Please design the arm that carries clamp force from a cylinder's rod to an adjustable bolt. Heights are from the rod's end face, positive away from the cylinder.

The rod's end is about 15.4 mm across, with two pairs of flats, square to each other and each 13.94 mm apart, that run down to -6.5 mm. Its end face has about 87 mm² around an M10 threaded hole and a section modulus of 262 mm³. An M10 x 20 screw, head 16 x 6 mm, on a 2.5 mm spring washer presses the arm on with 20 kN. It needs 11 mm of thread in the rod, and its head must not stand proud.

The cylinder's nose ends at -8 mm. An M10 clamp bolt stands parallel to the rod, 50 mm away, and is pushed outward with up to 1,050 N. The arm swings quickly, so keep it light. Chips and coolant are around. 3,000 a year.

The seat on the rod decides the steel. Preload, less the 1,050 N that lifts the arm, and the 52.5 N m moment together put 18,950 / 87 + 52,500 / 262 = 418 MPa on the edge of the rod's face. I mill the arm from rolled C45, bought quenched and tempered to a 430 MPa yield, and black it. The margin is thin, so the screw's torque must be controlled.

A cross slot, 14 mm wide and 3.5 mm deep, fits over the flats and stops the arm turning. A counterbore 8.5 mm deep sinks washer and head flush. With 17.5 mm of thickness, 5.5 mm remains between them, and the screw reaches 12 mm into the rod. At the slot's edge, slot and counterbore leave a modulus of about 430 mm³, so 45 N m bends it at 105 MPa.

The arm is 21 mm wide, and its thickness tapers to 15.5 mm at the tip, where mass costs most inertia. The bolt still gets about 16 mm of thread. All outer edges are rounded to 1.5 mm.

The model, in build123d:

```python
"""Arm. Z = 0 is its underside, 3.5 mm below the rod's end face; +Z points away from the cylinder, and the bolt lies toward -X."""

from build123d import *

EDGE = 0.3
CHAMFER = 0.5
ROD_FLATS = 14  # two pairs, so that the arm goes on in four directions
REACH = 50
ARM_THICK = 17.5
ARM_TIP_THICK = 15.5
ARM_WIDTH = 21
ARM_HEEL = 13
ARM_TIP = 61.5
TAPER_FROM = 30
ARM_R = 1.5
SLOT_DEPTH = 3.5
M10 = 10
M10_CLEAR = 10.5
ARM_CBORE = 17
ARM_CBORE_DEPTH = 8.5


def rims(piece, *places):
    """The round edges at each (diameter, height)."""
    rounds = piece.edges().filter_by(GeomType.CIRCLE)
    return [e for e in rounds for d, z in places if abs(e.radius - d / 2) < 1e-3 and abs(e.arc_center.Z - z) < 1e-3]


with BuildPart() as arm:
    with BuildSketch(Plane.XZ):
        Polygon((-ARM_TIP, 0), (ARM_HEEL, 0), (ARM_HEEL, ARM_THICK), (-TAPER_FROM, ARM_THICK), (-ARM_TIP, ARM_TIP_THICK), align=None)
    extrude(amount=ARM_WIDTH / 2, both=True)
    fillet(arm.edges(), ARM_R)
    # Slot for the rod's flats, with lead-ins
    with BuildSketch(Plane.XZ):
        Rectangle(ROD_FLATS, 2 * SLOT_DEPTH)
        Trapezoid(ROD_FLATS + 2 * CHAMFER, CHAMFER, 45, align=(Align.CENTER, Align.MIN))
    extrude(amount=ARM_WIDTH, both=True, mode=Mode.SUBTRACT)
    with Locations((0, 0, ARM_THICK)):
        CounterBoreHole(M10_CLEAR / 2, ARM_CBORE / 2, ARM_CBORE_DEPTH)
    chamfer(rims(arm, (ARM_CBORE, ARM_THICK)), EDGE)
    with Locations(Plane((-REACH, 0, 0), z_dir=(0, 0, -1))):
        CounterSinkHole(M10 / 2, M10 / 2 + EDGE, ARM_THICK, 90)

result = arm.part
```
